Under a robot's bridge, a plate hangs on four rail blocks and carries the lifting head in front of the bridge.

Datum: centre of the blocks, at their downward faces; y runs to the rear.
- Blocks at x ±24, y ±43, 27 wide; M3 threads 15 apart in x, 20 in y. Locate the front pair sideways.
- Nut bracket, 0.5 above datum, on a shim ring at each screw: M5 threads at x = 21 and 35.5, y = 0.
- Head body, standing on the datum plane: M5 threads at x ±30, y -107 and -68.5; 4 mm dowels at x ±12, y -67.
- Lower bumper, M4 stud: x = 0, y -119.5.
- Lift screw and nut, 36 across at y -94, dip up to 2.7 below datum, the heads of the nut's screws included.
- The head's cover is 77 wide inside; a slide passes at y -131.5.
- Columns stand 218 from mid-travel, stroke ±150; keep 25 for fingers.
- Load: 69 N at y -195, 32 N at about y -100.
- 300 a year.

The columns leave 218 - 150 - 25 = 43 mm each side of centre, so the plate is 84 wide at the blocks. Ahead of them it narrows to 76, to fit inside the head's cover, and it ends 2.5 mm short of the slide.

It works as a short cantilever. At the front blocks' first screws the moment is about 11.3 N m. A 12 mm plate, less its counterbores, keeps the stress below 10 MPa. The thickness serves stiffness, since any tilt here shows at the needles.

All faces that matter lie in one plane on top, so one setting mills them true to each other. Two pins at y -27.5 lie against the front blocks. A pocket 38 across and 4 deep takes the lift screw's end and the nut's flange. Screw heads are sunk into the underside, clear of the work. The plate is milled from 6061.

CAD program (CadQuery, mm):

```python
"""X carriage. Hangs on the four X blocks, with two pins against the front pair, and reaches out under the beam to carry the head. The brief's datum lies at x 0, y 447, z 260 here."""

import math
import cadquery as cq

XY_STROKE = 300
HEAD_X = -145
X_HOME = -XY_STROKE / 2
X_RAIL_TOP, X_BLOCK_W, X_BLOCK_HOLES = 13, 27, (15, 20)
X_GAUGE, X_BLOCKS = 86, 48
BUMPER_H = 9
OVERRUN = 1
HOME_GAP = BUMPER_H + OVERRUN  # from the housing to the nut bracket, at home
NECK_XS = (-11, 3.5)
NECK_SINK = (9, 5)
X_DRIVE_X = -128
Z_DRIVE_Y = 353
BRIDGE_Y = 388
BRIDGE_D = 118
BEAM_Y = BRIDGE_Y + BRIDGE_D / 2
BEAM_Z = 273
CARRIAGE_T, CARRIAGE_W, CARRIAGE_ARM, CARRIAGE_FRONT, Z_NUT_ROOM = 12, 84, 76, 318, (38, 4)  # it stops 26 short of a column, a finger gap to ISO 13854
CARRIAGE_TOP = BEAM_Z - X_RAIL_TOP
Z_FOOT_SCREWS, Z_FOOT_DOWELS, Z_BUMPER_Y = [(x, y) for x in (-30, 30) for y in (340, 378.5)], [(-12, 380), (12, 380)], 327.5
PIN_D = 4
COARSE = {3: 0.5, 4: 0.7, 5: 0.8, 6: 1, 8: 1.25}
CLEAR = {3: 3.4, 4: 4.5, 5: 5.5, 8: 9}
HEAD_ROOM = {3: 6, 4: 8, 5: 10, 8: 15}
POINT = math.tan(math.radians(31))  # a drill's point, as a share of its radius
DOWEL_FIT = 0.02  # under size where the pin is pressed in, over size where it locates

X_NUT_AT = HOME_GAP + HEAD_X - X_HOME
CARRIAGE_Z = CARRIAGE_TOP - CARRIAGE_T

bottom = cq.Workplane("XY", origin=(0, 0, CARRIAGE_Z))
top = cq.Workplane("XY", origin=(0, 0, CARRIAGE_TOP))


def grid(dx, dy, x=0, y=0):
    return [(x + i * dx / 2, y + j * dy / 2) for i in ((-1, 1) if dx else (0,)) for j in ((-1, 1) if dy else (0,))]


def clearance(points, d, sink):
    """Through holes, counterbored from below. sink is diameter, depth."""
    holes = bottom.pushPoints(points).circle(d / 2).extrude(CARRIAGE_T)
    heads = bottom.pushPoints(points).circle(sink[0] / 2).extrude(sink[1])
    return holes.union(heads)


def blind_holes(points, wall):
    """Drilled from the top. wall is the (radius, z) profile from the mouth to the drill's point."""
    r, z = wall[-1]
    hole = cq.Workplane("XZ").polyline([(0, 0), *wall, (0, z - r * POINT)]).close().revolve(360, (0, 0, 0), (0, 1, 0)).val()
    return top.pushPoints(points).eachpoint(lambda loc: hole.moved(loc))


def tapped(points, m, depth):
    pitch = COARSE[m]
    r = round((m - pitch) * 10 + 0.01) / 10 / 2
    return blind_holes(points, [(m / 2, 0), (m / 2, -depth), (r, -depth), (r, -depth - math.ceil(3 * pitch))])


def dowel_holes(points, d, depth, tight=True):
    r = (d - DOWEL_FIT if tight else d + DOWEL_FIT) / 2
    return blind_holes(points, [(r + 0.3, 0), (r, -0.3), (r, -depth)])


block_screws = [p for x, y in grid(X_BLOCKS, X_GAUGE, 0, BEAM_Y) for p in grid(*X_BLOCK_HOLES, x, y)]
neck_screws = [(X_DRIVE_X + X_NUT_AT + x - HEAD_X, BEAM_Y) for x in NECK_XS]
reference_pins = grid(X_BLOCKS, 0, 0, BEAM_Y - (X_GAUGE - X_BLOCK_W - PIN_D) / 2)

half, arm = CARRIAGE_W / 2, CARRIAGE_ARM / 2
outline = [(arm, CARRIAGE_FRONT), (arm, BRIDGE_Y - 2), (half, BRIDGE_Y + 6), (half, BRIDGE_Y + BRIDGE_D - 1)]
outline += [(-x, y) for x, y in reversed(outline)]

carriage = bottom.polyline(outline).close().extrude(CARRIAGE_T).edges("|Z").fillet(8)

# the Z nut's flange dips in here while the bumper gives
carriage = carriage.cut(top.center(0, Z_DRIVE_Y).circle(Z_NUT_ROOM[0] / 2).extrude(-Z_NUT_ROOM[1]))

carriage = (
    carriage
    .cut(clearance(block_screws, CLEAR[3], (HEAD_ROOM[3], 5)))
    .cut(clearance(neck_screws, CLEAR[5], NECK_SINK))  # nut bracket screws
    .cut(clearance(Z_FOOT_SCREWS, CLEAR[5], (HEAD_ROOM[5], 5)))
    .cut(dowel_holes(Z_FOOT_DOWELS, 4, 7, tight=False))
    .cut(dowel_holes(reference_pins, PIN_D, 7))
    .cut(tapped([(0, Z_BUMPER_Y)], 4, 7))  # bumper
)

result = carriage
```
